The sprayer's boom bar runs across the rear of the machine, with the spray pipe behind it. Six of these hold the nozzle bodies, and the nozzle bodies hold the pipe.

Datum: the pipe's centre at a nozzle. The boom bar is a 40 mm square tube, its centre 75 mm ahead at the same height. The nozzle body has a flat seat 15 mm in diameter, 20 mm above the datum, with an M6 thread that opens upward. It hangs from there.

When the pipe rides up on a mound, one position can take 600 N upward before the whole boom lifts. Spray drips on it all season. That makes 120 a year.

The nozzle's seat and the top of the bar are both 20 mm above the pipe's centre. A flat plate can therefore lie on both, with no fold.

The plate is 105 x 36 mm. It laps 35 mm onto the bar, where it is welded, and ends 15 mm behind the screw. From the bar's edge to the screw is 55 mm, so 600 N bends it with 33 N m. At 6 mm thick that is about 150 MPa, below the 235 MPa yield of S235. At 4 mm it would be about 340, and the plate would stay bent.

One 6.6 mm hole takes the M6 screw from above, where a spanner reaches it, so a nozzle comes off without disturbing the weld. The corners are rounded to 5 mm. It is laser-cut, then painted with the boom.

The part in CadQuery (millimetres):

```python
"""Pipe bracket. The origin is in the middle of the hole, halfway through the plate: 23 mm above the pipe's centre. The boom bar lies toward -x, and z points up."""

import cadquery as cq

CLEAR = {3: 3.4, 4: 4.5, 5: 5.5, 6: 6.6, 8: 9, 10: 11, 12: 12.5, 16: 16.5, 20: 21}

BOOM_X = 405
PIPE_X = 480
BRACKET_T = 6

result = (
    cq.Workplane("XY")
    .center((BOOM_X - PIPE_X) / 2, 0)
    .box(PIPE_X - BOOM_X + 30, 36, BRACKET_T)
    .edges("|Z")
    .fillet(5)
    .cut(cq.Workplane("XY").circle(CLEAR[6] / 2).extrude(BRACKET_T, both=True))
)
```
